Shield an arm's elbow joint from wash water and fingers. Datum: the joint's upright axis, at the level of the arm's upper pivot.

- The bearing housing is 104 mm across and stands from -54 to 106 mm, with a shaft seal in its top. The shaft and its locknut, 70 mm across, hang below it to -69 mm. A flat strap on its front has its face 56.8 mm ahead of the axis, with M4 threads 88 mm above and 44 mm below datum.
- Two side plates stand 152 mm apart. An M6 screw comes inward through each, 62 mm behind the axis and 56 mm below datum.
- A cross web fills the space behind, from 55 mm behind the axis and from -36 up to 85 mm. Below it, pivot housings begin 94 mm behind the axis. Two saddles, 9.5 mm thick with their undersides at -30 and 70 mm, tie the web to the bearing housing; at the web they reach 71 mm to each side. Between the saddles, the web has a window 80 mm wide and 56 mm high.
- A brake disc turns overhead, with its underside at 114 mm. It has a stop tab, and a pad under the tab, 146 to 172 mm from the axis, hangs down to 106 mm.
- A 13 mm conduit enters from behind at -103 mm and bends up into the joint.

It must come off forwards. No load but knocks. Thirty a year.

A shell with sloping faces, inside bosses and a stepped rear edge would need several folds and welds in sheet, and 30 a year won't pay for a mould. Printed in PA12, the shape costs nothing extra.

The wall is 3 mm, stiff enough for knocks. The sides lie 0.3 mm inside the plates, so the cover slides in from the front until it meets the strap, where two M4 screws hold it. Bosses inside the rear corners take M6 threaded inserts for the side screws.

The front corners are bevelled and still pass 18 mm clear of the housing. The floor slopes from -63 mm at the front to about -160 mm at the back, which leaves room for the conduit's bend and lets water run out of the open rear. The top is open and ends at 110 mm, which leaves 4 mm under the turning disc at the front and sides. With a rim at 100 mm, a finger would fit through the 14 mm under the disc, and the housing's upper seal, at 106 mm, would stand in the spray above the rim. The disc's tab must be turned aside before the cover comes off, since the pad under it hangs lower than the rim. Behind the cover, 29 mm stay open between the web's top and the disc, which lets in fingers and spray. The cover can't close this gap and still come off forwards over the housing, so the web's designer is asked to raise the web from 85 to 110 mm, and to close its window, which lets in fingers and spray too. Until both are done, the joint isn't shielded from behind. Below the web, the rear stays open even then, for the conduit and the water. The cover's rear edge runs 0.5 mm ahead of the web right up to the rim, so it fits the taller web as it is. The rear edge is stepped around the web and stays at least 8 mm off the pivot housings.

The model, in FreeCAD:

```python
"""Elbow cover. The origin is at the arm's upper pivot, 128 mm behind the joint's upright axis; x points forward and z up."""

import math

import FreeCAD as App
import Part
from FreeCAD import Vector

T5 = 4.76
T13 = 12.7
CLEAR = {4: 4.5, 5: 5.5, 6: 6.6, 8: 9, 10: 11, 12: 13.5, 20: 22}
HEAD_IN = 76
ELBOW_X = 128
WEB_X = 60
WEB_T = T13
WEB_LOW = -36
HOUSING_D = 104
COVER_WALL, COVER_TOP, COVER_KNEE, COVER_LOW, COVER_NOSE_Y, COVER_BEVEL = 3, 110, -63, -163, 43, 29  # the top ends 4 under the brake disc, to keep fingers out
COVER_Y = HEAD_IN - 0.3
STRAP_X = ELBOW_X + HOUSING_D / 2
COVER_FRONT = STRAP_X + T5 + COVER_WALL
COVER_SCREW_ZS, COVER_LUG = (88, -44), (66, -56)
X = Vector(1, 0, 0)
Y = Vector(0, 1, 0)


def both_sides(points):
    """A whole outline from its half on the +y side."""
    return [(x, -y) for x, y in points] + points[::-1]


def prism(points, along):
    """The closed outline through the points, extruded."""
    return Part.Face(Part.makePolygon(points + points[:1])).extrude(along)


def across(outline):
    """An outline of (x, z) points, extruded over the cover's whole width."""
    return prism([Vector(x, -HEAD_IN, z) for x, z in outline], Y * (2 * HEAD_IN))


def cover_body(wall):
    """The cover's faceted outside; with wall, the room in it, open at the top and the back."""
    back, front = 38, COVER_FRONT - wall
    slope = (COVER_KNEE - COVER_LOW) / (COVER_FRONT - back)
    outline = both_sides([(back - wall, COVER_Y - wall), (COVER_FRONT - COVER_BEVEL - 0.45 * wall, COVER_Y - wall), (front, COVER_NOSE_Y - 0.38 * wall)])
    body = prism([Vector(x, y, COVER_LOW) for x, y in outline], Vector(0, 0, COVER_TOP - COVER_LOW + wall))
    # the sloping floor, raised by the wall's thickness square to it
    knee = COVER_KNEE + wall * math.hypot(1, slope)
    low, high = knee - slope * COVER_FRONT, knee + slope * COVER_FRONT
    return body.cut(across([(0, low), (2 * COVER_FRONT, low), (2 * COVER_FRONT, high)]))


lug_x, lug_z = COVER_LUG
cover = cover_body(0).cut(cover_body(COVER_WALL))

# clears the web and the pivot housings
cover = cover.cut(across([(0, COVER_TOP), (0, COVER_LOW), (42, COVER_LOW), (50, WEB_LOW - 2), (WEB_X + WEB_T + 0.5, WEB_LOW - 2), (WEB_X + WEB_T + 0.5, COVER_TOP)]))

for side in (-1, 1):
    at = Vector(lug_x, side * COVER_Y, lug_z)
    cover = cover.fuse(Part.makeCylinder(8, 10, at, Y * -side)).removeSplitter()
    cover = cover.cut(Part.makeCylinder(3.5, 10, at, Y * -side))  # M6 heat-set insert

for z in COVER_SCREW_ZS:
    cover = cover.cut(Part.makeCylinder(CLEAR[4] / 2, COVER_WALL, Vector(COVER_FRONT, 0, z), X * -1))

result = cover.removeSplitter()
Part.show(result)
```
